Each of the two arms of a bench ellipsometer swings on one of these, 60 a year in all. Take the face that meets the arm's disc as zero and count rearward: the disc has a Ø80 pocket and two Ø5 dowels at 28 mm radius, and an M8 cap screw, put in from behind, must reach through 17 mm of disc into up to 19 mm of thread in the arm; two brake plugs press with 86 N each on a plane at 11.7 mm, at 35 mm radius. Two angular contact bearings, 25 × 52 × 15, have their inner rings at 13 to 28 and 41 to 56 mm, with a 13 mm sleeve between them that sets their preload, followed by a 2 mm spacer, a 3 mm lock plate with a tab 5.8 mm wide, and an M25 × 1.5 nut 12 mm high, and the arm's weight and a leaning hand together pull down with 170 N, 80 mm in front of zero.

One turned piece of stainless steel 304 does it, with both bearing seats, shoulder and thread cut in one chucking and the seats then ground.

The Ø79.8 flange is 11.7 mm thick, so its back is the brake plugs' track. A Ø32 shoulder stops the front bearing. That bearing's seat is Ø25.01 and grips; the rear one is Ø24.99, so the nut can slide its ring forward as it clamps the pair. Between them the shaft drops to Ø24.

The M8 screw has to come from behind, so the spindle is bored Ø14 and keeps a 12 mm web for the head. A 45 mm screw then has 16 mm in the arm's thread, twice its diameter.

A keyway 6 mm wide and 3 mm deep takes the lock plate's tab. Bending at the front bearing is about 17 N m; on the Ø24 waist with its Ø14 bore that is 14 MPa, so stiffness and fits set the sizes, not strength.

CAD program (build123d, mm):

```python
"""Spindle. z = 0 is the face that meets the disc, and z runs rearward.

BOSS_Y, SPINDLE_Y, SECTOR_Y, PIVOT_SEATS, SEAT_END and THREAD_START count from the beam, 80 mm in front of that face.
"""

from build123d import *

CLEARANCE = {2: 2.4, 2.5: 2.9, 3: 3.4, 4: 4.5, 5: 5.5, 6: 6.6, 8: 9}
COUNTERBORE = {3: 6, 4: 7.5, 5: 10, 8: 14}
BEARING_GRIP = 0.01  # k5 on a shaft
BOSS_Y = 92
SIDES = (-1, 1)  # of the axis, for the two dowels
DISC_GAP = 0.3
SPINDLE_D, SPINDLE_L, SPINDLE_Y, FLANGE_D, SPINDLE_SHOULDER = 25, 75, 80, 80, 32
SPINDLE_WAIST = 24
SPINDLE_RELIEF = 23
FLANGE_T = BOSS_Y - DISC_GAP - SPINDLE_Y
SEAT_END, THREAD_START = 140.5, 142.5  # the rear seat runs on under spacer and lock plate
ARM_DOWELS = [(side * 28, 0) for side in SIDES]
ARM_M = 8
ARM_WEB = 12
FLANGE_PLAY = 0.2
PIVOT_B = 15
PIVOT_SEATS = (108, 121)
PIVOT_SLIDE = 0.01
SECTOR_Y = 138
TAB_W = 6
DOWN = (Align.CENTER, Align.CENTER, Align.MAX)
TOP = Rot(0, 0, 0)


def level(points, z, way=TOP):
    """Places at the points (x, y) on the level z."""
    return [Pos(x, y, z) * way for x, y in points]


def outline(*points):
    """Half section of a turned piece through the points (diameter, z)."""
    with BuildSketch(Plane.XZ) as section:
        with BuildLine():
            Polyline(*[(d / 2, z) for d, z in points], close=True)
        make_face()
    return section.sketch


def steps(start, *stages, bore=0):
    """Half section of a stepped round that begins at z = start; a stage is (diameter, z of its end)."""
    points = [(bore, start)]
    for d, end in stages:
        points += [(d, points[-1][1]), (d, end)]
    return outline(*points, (bore, points[-1][1]))


def rims(part, *which):
    """The circular edges (diameter, z) about the z axis."""
    circles = part.edges().filter_by(GeomType.CIRCLE)
    return [e for e in circles for d, z in which if abs(2 * e.radius - d) < 0.001 and (e.arc_center - Vector(0, 0, z)).length < 0.001]


def bore(d, depth):
    Cylinder(d / 2, depth, align=DOWN, mode=Mode.SUBTRACT)


def counterbore(m, sink, depth):
    bore(CLEARANCE[m], depth)
    bore(COUNTERBORE[m], sink)


def spindle_blank(stock):
    """The spindle as turned, with so much stock on the bearing seats."""
    front, rear, end, start = (y - SPINDLE_Y for y in (*PIVOT_SEATS, SEAT_END, THREAD_START))
    with BuildPart() as spindle:
        seats = [(SPINDLE_D + BEARING_GRIP + stock, front + 2), (SPINDLE_WAIST, rear - 2), (SPINDLE_D - PIVOT_SLIDE + stock, end), (SPINDLE_RELIEF, start)]
        revolve(steps(0, (FLANGE_D - FLANGE_PLAY, FLANGE_T), (SPINDLE_SHOULDER, front - PIVOT_B), *seats, (SPINDLE_D, SPINDLE_L)))
        chamfer(rims(spindle, (FLANGE_D - FLANGE_PLAY, 0), (SPINDLE_D, SPINDLE_L)), 1)
        with Locations((0, 0, SPINDLE_L)):
            counterbore(ARM_M, SPINDLE_L - ARM_WEB, SPINDLE_L)
    return spindle.part


with BuildPart() as spindle:
    add(spindle_blank(0))
    with Locations(level(ARM_DOWELS, FLANGE_T)):
        bore(5, FLANGE_T)
    with BuildSketch(Plane.XZ.offset(-SPINDLE_D / 2)), Locations((0, SPINDLE_L)):  # keyway for the lock plate's tab
        SlotCenterToCenter(2 * (SPINDLE_Y + SPINDLE_L - SECTOR_Y), TAB_W, rotation=90)
    extrude(amount=TAB_W / 2, mode=Mode.SUBTRACT)

result = spindle.part
```
